Crackers rest on a floor made of two halves, which a gripper pulls apart to let them fall. Design the half on the −y side. Datum: the gripper's middle, x toward the pocket, z up.

- Finger: a tongue from x 15.5 to 31, 32 mm high about z 0, outer face at y −51. M4 threads at x 23, z ±9.5; 3 mm dowels at x 19.5 and 27, z 0.
- Pocket walls end at z −19 and reach out to y −31; the floor slides beneath them.
- Crackers: 48 mm across, lying between x 26 and 75. The halves meet at y 0 and must not touch.
- Stroke: 30 mm outward at 200 mm/s.
- Load: 1 N of crackers; 75 N at the middle of the floor in a jam.
- The floor's free edge must return to within 0.2 mm after removal.
- Food contact, crumbs. 20 a year.

The piece needs an upright wall to screw on and a level floor, so one fold is enough. I cut it by laser from 3 mm stainless 304, which suits food, and fold it at a 3 mm inner radius.

The floor's top lies at z −20, 1 mm below the pocket walls, so it slides free while a 4 mm cracker cannot slip under. It ends 0.5 mm short of the middle and runs from x 16 to 75, under the whole cracker.

In a jam, 75 N acts 26 mm from the wall, which makes 1.95 N m. It pulls the foot of the wall off the finger, so the lower screw must hold it. At worst only the 15 mm of wall that lies on the finger takes it, less the screw's 4.5 mm hole. In 2 mm sheet that is 10.5 × 2²/6 = 7 mm³, so the stress would near 280 MPa, well over the yield of about 205 MPa, and the shutter might stay bent after a jam. The sheet is therefore 3 mm thick, and its thickness lies outward from the finger and downward from the floor's top; 10.5 × 3²/6 = 15.8 mm³ brings 124 MPa. A jam is to be tested.

Screws alone would let the floor droop. Two dowel holes, 7.5 mm apart, are reamed after folding to 3.03 mm. That play lets the far edge tip about 0.03 / 7.5 × 48 = 0.2 mm either way, so it could come back 0.4 mm from where it was. The far edge must therefore be pressed down whenever the screws are tightened; the play then always lies on the same side, and the edge returns to within 0.2 mm.

CAD program (CadQuery, mm):

```python
"""Right shutter."""

import cadquery as cq

SHEET = 3  # 2 could stay bent after a jam
CLEAR = {4: 4.5, 5: 5.5, 6: 6.6, 8: 9}  # ISO 273, medium
PIN = 3
PIN_PLAY = 0.03
TONGUE_Y = 51  # outer face of the finger's tongue, on which the wall lies
FINGER_H = 32
JAW_SCREWS, JAW_DOWELS = [(23, -9.5), (23, 9.5)], [(19.5, 0), (27, 0)]
SHUTTER_X = (16, 75)
SHUTTER_FLOOR = -23
SHUTTER_KNEE = 31
SHUTTER_TIP = -16.5
SHUTTER_GAP = 0.5

side = -1

y, z = side * TONGUE_Y, SHUTTER_FLOOR + SHEET  # inner faces of the wall and the floor
part = (
    cq.Workplane("YZ", origin=(SHUTTER_X[0], 0, 0))
    .polyline([
        (y, FINGER_H / 2),
        (y + side * SHEET, FINGER_H / 2),
        (y + side * SHEET, SHUTTER_FLOOR),
        (side * SHUTTER_GAP, SHUTTER_FLOOR),
        (side * SHUTTER_GAP, z),
        (y, z),
    ])
    .close()
    .extrude(SHUTTER_X[1] - SHUTTER_X[0])
)
part = part.edges(cq.selectors.NearestToPointSelector((sum(SHUTTER_X) / 2, y, z))).fillet(SHEET)
part = part.edges("<Y and <Z").fillet(2 * SHEET)

wall = cq.Workplane("XZ", origin=(0, y, 0))
corner = (
    wall.polyline([(SHUTTER_KNEE, FINGER_H / 2), (SHUTTER_X[1], SHUTTER_TIP), (SHUTTER_X[1], FINGER_H / 2)])
    .close()
    .extrude(SHEET)
)
screws = wall.pushPoints(JAW_SCREWS).circle(CLEAR[4] / 2).extrude(SHEET)
dowels = wall.pushPoints(JAW_DOWELS).circle((PIN + PIN_PLAY) / 2).extrude(SHEET)  # reamed, which holds the floor's tip within 0.2 either way

result = part.cut(corner).cut(screws).cut(dowels)
```
